A breaker's toggle hangs on a part that a latch holds down and springs throw up by 19° at a trip. From its pivot, a 3.4 pin, in the latched position with y toward the line end and z to the front: the toggle's pin, also 3.4, sits at (−17.2, −0.2) and pushes with up to 280 N. The latch's tooth has its edge at (−37.1, −7), slopes 4° and is 1.7 deep. While the part is up, it must keep the latch from closing. To reset, a 3 mm pin on a lever presses it down to 1.2° past latched; the lever's pivot is at (−21.5, −22), the pin's radius 24.7. The pin stands at (−26.8, 2.1) after a trip and at (−34.2, −0.8) at the end of the reset. A trip from OFF must push this pin back. Links on both sides leave 2.2 between them. Pivots and faces are greased. It must last 10,000 operations; 100,000 pieces a year.

The latching edge decides the material. It carries at most 280 × 17.2 / 37.1 = 130 N on a narrow face and slides at every trip, so the part is C45, stamped 2 thick and hardened. That thickness leaves 0.1 beside each link.

The nose is cut to a radius of 39 about the pivot. The tooth's edge lies at 37.8, which gives 1.25 of overlap and still clears the bottom of the tooth. Because the rim is a true arc, it slides along the latch while the cradle is up and holds it out until reset.

The lever's pin runs in a hollow track of about 15.6 radius. Its end is steep, so a cradle thrown up from OFF pushes the pin, and with it the lever, back. Inner corners are rounded so that they don't crack in hardening. Both bores are 3.5.

The model, in CadQuery:

```python
"""Cradle."""

from math import acos, atan2, cos, degrees, radians, sin
import cadquery as cq


def turn(point, angle):
    p, a = cq.Vector(point), radians(angle)
    return cq.Vector(p.x * cos(a) - p.y * sin(a), p.x * sin(a) + p.y * cos(a))


def heading(way):
    return degrees(atan2(way.y, way.x))


def elbow(a, reach_a, b, reach_b, side=-1):
    """The point at these two reaches from a and b."""
    span = (b - a).Length
    opening = degrees(acos((reach_a**2 + span**2 - reach_b**2) / (2 * reach_a * span)))
    return a + turn((reach_a, 0), heading(b - a) + side * opening)


ROTOR = cq.Vector(69, 22)
CRANK = 10
CRANK_ON = -27
CRANK_OFF = 15
LATCH_T = 2
PIVOT_D = 3.5
DOWEL_D = 3
LEVER = cq.Vector(70.5, 42)
TRIPPED = -12
RESET = 6.5
RESET_PIN = cq.Vector(-10.2, 22.5)
CRADLE, LINK_PIN, KNEE = cq.Vector(92, 64), cq.Vector(74.8, 63.8), cq.Vector(76.3, 45.8)
CRADLE_R = 39
CRADLE_OVERTRAVEL = 1.2
TRACK_BOW = 22
LATCH = cq.Vector(49.5, 43)
HOOK = cq.Vector(5.4, 14)
HOOK_SLOPE = 4
SHAFT = ROTOR + turn((CRANK, 0), CRANK_OFF)
LOWER_L = (ROTOR + turn((CRANK, 0), CRANK_ON) - KNEE).Length
KNEE_UP = elbow(CRADLE, (KNEE - CRADLE).Length, SHAFT, LOWER_L)
CRADLE_UP = heading(CRADLE - KNEE_UP) - heading(CRADLE - KNEE)


def rounded(*corners, r):
    """Sketches a polygon with corners of radius r; a third number gives a corner its own."""
    points = [cq.Vector(*c[:2]) if isinstance(c, tuple) else c for c in corners]
    radii = [c[2] if isinstance(c, tuple) and len(c) == 3 else r for c in corners]
    bends, centres = [], []
    for before, point, after, radius in zip(points[-1:] + points, points, points[1:] + points, radii):
        a, b = (before - point).normalized(), (after - point).normalized()
        run, reach = radius * (a + b).Length / (a - b).Length, radius * 2 / (a - b).Length
        inward = (a + b).normalized()
        bends.append([point + a * run, point + inward * (reach - radius), point + b * run])
        centres.append(point + inward * reach)

    # bends too large for the side between them meet where their arcs cross
    for i in range(len(points)):
        if (bends[i][0] - bends[i - 1][2]).dot(points[i] - points[i - 1]) < 0:
            bends[i - 1][2] = bends[i][0] = elbow(centres[i - 1], radii[i - 1], centres[i], radii[i], side=1)

    here = bends[-1][2]
    outline = cq.Workplane("YZ").moveTo(here.x, here.y)
    for begin, middle, end in bends:
        if begin != here:
            outline = outline.lineTo(begin.x, begin.y)
        outline = outline.threePointArc((middle.x, middle.y), (end.x, end.y))
        here = end
    return outline.close()


first, last = (turn(LEVER + turn(RESET_PIN, lever) - CRADLE, -cradle) for lever, cradle in ((TRIPPED, CRADLE_UP), (RESET, CRADLE_OVERTRAVEL)))
chord, half, pin, bow = heading(last - first), (last - first).Length / 2, DOWEL_D / 2, radians(TRACK_BOW)
hollow = (first + last) * 0.5 + turn((0, (half * sin(bow) + pin) / cos(bow)), chord)
track = [first + turn((-1.5, pin), chord + TRACK_BOW), (hollow.x, hollow.y, half / sin(bow) + pin),  # steep at its end, to push the lever back
         *[last + turn(p, chord - TRACK_BOW) for p in ((1.2, pin), (0.2, pin + 2.4))]]
hook = LATCH + HOOK - CRADLE
nose = [hook + turn(p, HOOK_SLOPE) for p in ((1.1, 2), (0.9, 0), (-5, 0))]
rim = cq.Workplane("YZ").circle(CRADLE_R).extrude(LATCH_T, both=True)
cradle = (
    rounded((4.7, -4.7, 4.4), (4.7, 4.7, 4.6), (-3.5, 4.7, 3), (-7.5, 1.8, 3), (-14, 1.8, 1), (-15.7, 3.5, 3.6), (-21, 3.5, 3.6), (-20, -6.5, 1.5),
            *track, *nose, (-42, -21.5), (-30.5, -21.5), (-30.5, -11.9, 2), (-22, -13.2, 4), (-14, -8.5, 4), r=0.7)
    .pushPoints([(0, 0), (LINK_PIN - CRADLE).toTuple()])
    .circle(PIVOT_D / 2)
    .extrude(LATCH_T / 2, both=True)
    .intersect(rim)  # the rim holds the latch out until reset
)

result = cradle
```
